A short column on a robot's flange holds a platform with a performer, and its two side plates, 2,000 a year, each take up to 3 kN along their height and 0.5 kN m of bending in their own plane. Foot and jaw lie 210 mm apart, and each has three holes for M8 screws at -70, 0 and +70 mm from the column's middle plane, in line with the plate's mid-thickness. A cross web with M8 threads meets the plate's inner face 45 mm from the middle plane, at heights of 35, 105 and 175 mm, and on one plate only a valve box with two M8 threads sits at height 175 mm, at -62 and +18 mm; the whole tool must stay light.

The end screws decide the thickness. They enter the plate's edge, so 15 mm leaves 3.5 mm of metal on each side of an M8 thread, and at least 15 mm of engaged thread makes up for the soft aluminium. The plate is 180 mm wide, 20 mm past the outer screws.

It is milled from 6061-T6, then tumbled and anodised.

A 70 x 70 mm window takes out 0.2 kg. It is set 25 mm off the middle plane, away from the web's screws. Through the window the bending stress is about 9 N/mm² and the direct load adds 2, so the plate is stiff rather than highly stressed.

Web and valve box are held through 9 mm holes. Both plates get the valve box's holes, so that there is one part to make and it fits either side.

The model, in OpenSCAD:

```openscad
// Column cheek.

$fn = 96;
eps = 0.01;

// M8
thread_pitch = 1.25;
thread_drill = 6.8;
thread_clear = 9;

drill_point = 140;
column_depth = 180;
column_plate = 15;
column_height = 210;
column_screw = 8;
column_thread = 24;
column_pitch = 70;
web_place = 45;
web_heights = [for (k = [-1, 0, 1]) column_height / 2 + k * column_pitch];
cheek_window_size = [70, 70];
cheek_window_radius = 20;
valve_box_height = 175;
valve_places = [for (x = [-62, 18]) [x, valve_box_height]];

function point_length(d) = d / 2 / tan(drill_point / 2);

function drilled_depth(depth) = depth + 2 * thread_pitch;

// A tapped hole: the thread, the drilled hole past it, and the drill's point.
module tapped(size, depth) {
    core = thread_drill;
    end = drilled_depth(depth);
    rotate_extrude()
        polygon([
            [0, eps],
            [size / 2, eps],
            [size / 2, -depth],
            [core / 2, -depth],
            [core / 2, -end],
            [0, -end - point_length(core)]
        ]);
}

module rounded_rectangle(size, r) {
    offset(r = r)
        square([size[0] - 2 * r, size[1] - 2 * r], center = true);
}

cheek_ends = [[0, 90], [column_height, -90]];  // y, tilt that points Z out of the metal
cheek_holes = [for (z = web_heights) [web_place, z]];
cheek_window_place = [-25, 85];

difference() {
    linear_extrude(column_plate)
        difference() {
            translate([-column_depth / 2, 0])
                square([column_depth, column_height]);
            translate(cheek_window_place)
                rounded_rectangle(cheek_window_size, cheek_window_radius);
            for (place = concat(cheek_holes, valve_places))
                translate(place)
                    circle(d = thread_clear);
        }
    for (end = cheek_ends, k = [-1, 0, 1])
        translate([k * column_pitch, end[0], column_plate / 2])
            rotate([end[1], 0, 0])
                tapped(column_screw, column_thread);
}
```
